We need the corner joint between a spraying drone's cross beam and side beam.

Datum: the centre of the joint on the outer face of the cross beam's web. The web is upright, 3 mm thick, with 54 mm of clear height inside for tools. It has a 25 mm cable hole at the datum, which must stay open into the side beam.

The side beam is an aluminium box, 30 mm wide and 50 mm high with 2 mm walls. It climbs at 19.7° to the web's normal. Its end is mitred parallel to the web and stands 6.4 mm off it.

Worst load: one rotor pair pulling 420 N, 0.46 m from the joint, bends it in the vertical plane with 193 N m. It works outdoors and wet. Four per aircraft, 120,000 a year.

The joint has to pass 193 N m round a corner that isn't square, and let cables through. A U-shaped channel does this with one constant section, so I extrude it in 6061-T6 and saw both ends at 19.7° to follow the side beam.

- **Base:** 6 mm thick, with a 25 mm cable hole and four M5 threads at ±10 and ±19 mm. Bending about the shoe's edge loads each far screw with about 2.1 kN.
- **Legs:** 3 mm thick and 30.6 mm apart. They overlap the beam by 52 mm. Extruded, the gap and the beam's width can each stray by about 0.25 mm, so with legs 30.1 mm apart many shoes wouldn't go over their beams. With the beam centred, 30.6 mm leaves 0.05 to 0.55 mm a side for a gap-filling epoxy, and the cross bolts are tightened once it has set.
- **Cross bolts:** three M5 holes, two in one row and one in the other, 36 mm apart. If the bond failed, the single bolt would take 193 / 0.036 = 5.4 kN. That presses the two legs with 5,400 / (2 × 5 × 3) = 180 MPa, below the alloy's yield.

The shoe is anodised against weather.

CAD program (build123d, mm):

```python
"""Beam shoe. Takes a side beam's end, which is bonded with epoxy and bolted, and lets its cables through into the cross beam."""

import math
from build123d import *

SIDES, FRONT, REAR = (1, -1), 0, 1
HINGE_Y = (-270, 325)
HINGE_Z = (492, 600)
RAKE = 7
BEAM_DEPTH = 64
BEAM_BACK = BEAM_DEPTH / 2
RAIL_W = 30
RAIL_BOLT = 18
SHOE_BASE, SHOE_LEG, SHOE_WALL, SHOE_H = 6, 58, 3, 56
SHOE_SCREWS, SHOE_BOLTS = [(a * 10, b * 19) for a in SIDES for b in SIDES], [(22, 1), (46, 1), (32, -1)]
PITCH = {2.5: 0.45, 3: 0.5, 4: 0.7, 5: 0.8, 6: 1, 8: 1.25, 10: 1.5}
ADD, CUT, KEEP, ASIDE = Mode.ADD, Mode.SUBTRACT, Mode.INTERSECT, Mode.PRIVATE
HERE = Location()
ALONG_X, FACING = Plane.YZ.location, Plane.XZ.location  # sketches in (y, z) drawn out along +x, and in (x, z) along -y
X, Y, Z = Vector(1, 0, 0), Vector(0, 1, 0), Vector(0, 0, 1)


def sin(angle):
    return math.sin(math.radians(angle))


def tan(angle):
    return math.tan(math.radians(angle))


def point(frame, *xyz):
    return (frame * Pos(*xyz)).position


def way(frame, direction):
    return point(frame, *direction) - frame.position


def aimed(origin, z_dir, x_dir=None):
    return Plane(origin=origin, x_dir=x_dir, z_dir=z_dir).location


def about_y(half):
    return half + [(-p[0], *p[1:]) for p in half[::-1] if p[0]]


def corners(points):
    """Each corner of an outline, with its radius and the directions to its two neighbours."""
    spots = [Vector(*p[:2]) for p in points]
    return [(b, p[2] if len(p) > 2 else 0, (a - b).normalized(), (c - b).normalized())
            for p, a, b, c in zip(points, spots[-1:] + spots, spots, spots[1:] + spots)]


def sketch(points):
    """The face inside corners (x, y) or (x, y, radius)."""
    turns, edges = [], []
    for at, r, u, v in corners(points):
        half = u.get_angle(v) / 2
        turns.append((at + u * (r / tan(half)), at + (u + v).normalized() * (r / sin(half) - r), at + v * (r / tan(half))) if r else (at,))
    for turn, following in zip(turns, turns[1:] + turns):
        if len(turn) > 1:
            edges.append(Edge.make_three_point_arc(*turn))
        if (turn[-1] - following[0]).length > 1e-6:
            edges.append(Edge.make_line(turn[-1], following[0]))
    return Face(Wire(edges))


def inset(points, by):
    """The same outline, moved inward."""
    sense = math.copysign(1, sum(a[0] * b[1] - a[1] * b[0] for a, b in zip(points, points[1:] + points)))
    moved = []
    for at, r, u, v in corners(points):
        bend = sense * v.cross(u).Z
        at += (u + v) * (by / bend)
        moved.append((at.X, at.Y, max(r - by * math.copysign(1, bend), 0.3) if r else 0))
    return moved


def pad(points, z0, z1, draft=0, at=HERE, mode=ADD, shift=(0, 0)):
    """An outline drawn out from z0 to z1, narrowing by the draft."""
    first = at * Pos(0, 0, z0) * sketch(points)
    if not draft:
        return extrude(first, z1 - z0, dir=way(at, Z), mode=mode)
    return loft([first, at * Pos(*shift, z1) * sketch(inset(points, abs(z1 - z0) * tan(draft)))], ruled=True, mode=mode)


def spun(profile, at=HERE, mode=ADD):
    """A profile of (radius, z) corners, revolved about z."""
    return revolve(at * FACING * sketch(profile), Axis(at.position, way(at, Z)), mode=mode)


def drilled(at, along, d, depth):
    return {"at": tuple(at), "along": tuple(along), "d": d, "depth": depth}


def tapped(at, along, size, depth):
    return {**drilled(at, along, round(size - PITCH[size], 2), depth + 3 * PITCH[size]), "tap": size, "tap_depth": depth}


def drill(holes):
    """Cuts a table of holes, each with its drill point; threads stand at their major diameter."""
    tools = []
    for hole in holes:
        r, depth = hole.get("ream", hole["d"]) / 2, hole["depth"]
        mouth = [(hole["tap"] / 2, -0.5), (hole["tap"] / 2, hole["tap_depth"]), (r, hole["tap_depth"])] if "tap" in hole else [(r, -0.5)]
        if "countersink" in hole:
            mouth = [(hole["countersink"] / 2 + 0.5, -0.5), (r, hole["countersink"] / 2 - r)]
        tools.append(spun([(0, -0.5), *mouth, (r, depth), (0, depth + 0.6 * r)], aimed(hole["at"], hole["along"]), ASIDE))
    add(tools, mode=CUT)


def beam_frame(end):
    return Pos(0, HINGE_Y[end], HINGE_Z[end]) * Rot(-RAKE, 0, 0)


def web_frame(end):
    """A cross beam's own axes: its web lies toward +y, and faces the tank."""
    return beam_frame(end) * Rot(180 * end, 0, 0)


RAIL_ENDS = [point(web_frame(end), 0, BEAM_BACK + SHOE_BASE, 0) for end in (FRONT, REAR)]
RAIL_SLOPE = (RAIL_ENDS[1] - RAIL_ENDS[0]).get_angle(Y)
RAIL_MITRE = RAIL_SLOPE + RAKE
SHOE_IN = RAIL_W / 2 + 0.3  # room for epoxy, though the gap and the beam's width can each stray by 0.25 mm
SHOE_SECTION = about_y([(SHOE_IN + SHOE_WALL, 0, 1), (SHOE_IN + SHOE_WALL, SHOE_LEG, 1), (SHOE_IN, SHOE_LEG, 1), (SHOE_IN, SHOE_BASE, 0.4)])
SHOE_CROSS = [point(Pos(0, SHOE_BASE, 0) * Rot(RAIL_MITRE, 0, 0), 0, along, z * RAIL_BOLT) for along, z in SHOE_BOLTS]
SHOE_HOLES = [drilled((0, 0, 0), Y, 25, SHOE_BASE + 1), *(tapped((x, 0, z), Y, 5, SHOE_BASE + 2) for x, z in SHOE_SCREWS),
              *(drilled(p + X * (SHOE_IN + SHOE_WALL), -X, 5.5, RAIL_W + 8) for p in SHOE_CROSS)]

rise = [(y, (y - SHOE_BASE) * tan(RAIL_MITRE)) for y in (-1, SHOE_LEG + 1)]
with BuildPart() as shoe:
    pad(SHOE_SECTION, -SHOE_H, SHOE_H)
    pad([(y, z - SHOE_H / 2) for y, z in rise] + [(y, z + SHOE_H / 2) for y, z in rise[::-1]], -RAIL_W, RAIL_W, at=ALONG_X, mode=KEEP)
    drill(SHOE_HOLES)

result = shoe.part
```
